We need the right rear leg of a drone's landing gear, 20,000 a year. The datum is the ground under the aircraft's middle: x right, y forward, z up.

The frame has a vertical socket of 22.2 mm bore at x 178.6, y −124.3. Its mouth is at z 398 and it is 32 mm deep. An M4 bolt crosses it at z 410, in the direction in which the leg splays. The leg's axis must meet the skid's axis at x 250, y −160, z 17. The skid's tee has a 22.2 mm seat whose floor is 17 mm up the leg from there, with an M4 bolt at 31 mm, square to leg and skid. A crossbar's tee slides onto the leg at z 184; its M4 bolt is square to leg and crossbar.

In a hard landing the foot takes 760 N upward. Expect mud and fertiliser.

The leg must leave an upright socket and reach a foot 71 mm further out and 36 mm further back. One bend does it: the axis turns by 12.6° at z 374. The 90 mm bend radius is about four tube diameters, gentle enough for a plain tube bender. It ends 14 mm below the socket, so only straight tube enters.

The foot is 80 mm from the upright part's axis, so 760 N gives 61 N m. A 22 × 1.5 mm tube has a section modulus of 464 mm³, which makes 131 MPa, against about 240 for 6061-T6. The crossbar's help is left out.

Three 4.2 mm cross holes take the M4 bolts. Each points its own way, so they are drilled in a jig after bending. The tube needs anodising against fertiliser.

The part in build123d (millimetres):

```python
"""Right rear leg. Its origin is the knee of its axis, at x 178.6, y -124.3, z 374 from the brief's datum; z is up, x the way that the leg splays."""

from math import atan, atan2, cos, degrees, hypot, radians, sin, tan
from build123d import *

LEG_D, LEG_WALL, LEG_BEND_R, LEG_SOCKET, LEG_NECK = 22, 1.5, 90, 32, 24
SKID_X = 250
SKID_Z = 17
FOOT_Y = 160
SPLAY_X, SPLAY_Y, KNEE_Z = 0.2, 0.1, {-1: 374, 1: 468}  # run per height; the knees of rear and front legs
CROSSBAR_Z = 184
TEE_FLOOR = 17
TEE_BOLT = 31
CUT = Mode.SUBTRACT


def slope(angle):
    return tan(radians(angle))


def leg_at(side, end, z):
    """The point on a leg's axis at height z; above its knee a leg stands upright."""
    rise = min(z, KNEE_Z[end]) - SKID_Z
    return Vector(side * (SKID_X - SPLAY_X * rise), end * (FOOT_Y - SPLAY_Y * rise), z)


def knee(side, end):
    """A leg's own frame: at its knee, x the way that it splays."""
    return Pos(leg_at(side, end, KNEE_Z[end])) * Rot(0, 0, degrees(atan2(end * SPLAY_Y, side * SPLAY_X)))


LEG_LEAN = degrees(atan(hypot(SPLAY_X, SPLAY_Y)))
LEG_BEND = LEG_BEND_R * slope(LEG_LEAN / 2)  # from the knee to each end of the bend


def leg_slant(end):
    return (KNEE_Z[end] - SKID_Z) / cos(radians(LEG_LEAN)) - TEE_FLOOR


def leg_up(side, end):
    return (leg_at(side, end, CROSSBAR_Z) - leg_at(side, end, SKID_Z)).normalized()


def tee_place(at, run, branch):
    normal = Vector(run).cross(Vector(branch))
    return Location(Plane(at, x_dir=Vector(branch).cross(normal), z_dir=normal))


def leg_bolts(side, end):
    """The bolts that locate frame, crossbar tee and skid tee on a leg, each along its z."""
    up = leg_up(side, end)
    return [knee(side, end) * Pos(0, 0, LEG_NECK + 12) * Rot(0, 90, 0), tee_place(leg_at(side, end, CROSSBAR_Z), up, X * end),
            tee_place(leg_at(side, end, SKID_Z) + up * TEE_BOLT, Y * side, up)]


def leg_holes(side, end):
    return [knee(side, end).inverse() * place for place in leg_bolts(side, end)]


X = Vector(1, 0, 0)
Y = Vector(0, 1, 0)
side = 1
end = -1

way, top = Vector(sin(radians(LEG_LEAN)), 0, -cos(radians(LEG_LEAN))), LEG_NECK + LEG_SOCKET
with BuildPart() as piece:
    with BuildLine():
        Line((0, 0, top), (0, 0, LEG_BEND))
        TangentArc((0, 0, LEG_BEND), way * LEG_BEND, tangent=(0, 0, -1))
        Line(way * LEG_BEND, way * leg_slant(end))
    with BuildSketch(Plane.XY.offset(top)):
        Circle(LEG_D / 2)
        Circle(LEG_D / 2 - LEG_WALL, mode=CUT)
    sweep()
    with Locations(leg_holes(side, end)):
        Cylinder(2.1, 2 * LEG_D, mode=CUT)

result = piece.part
```
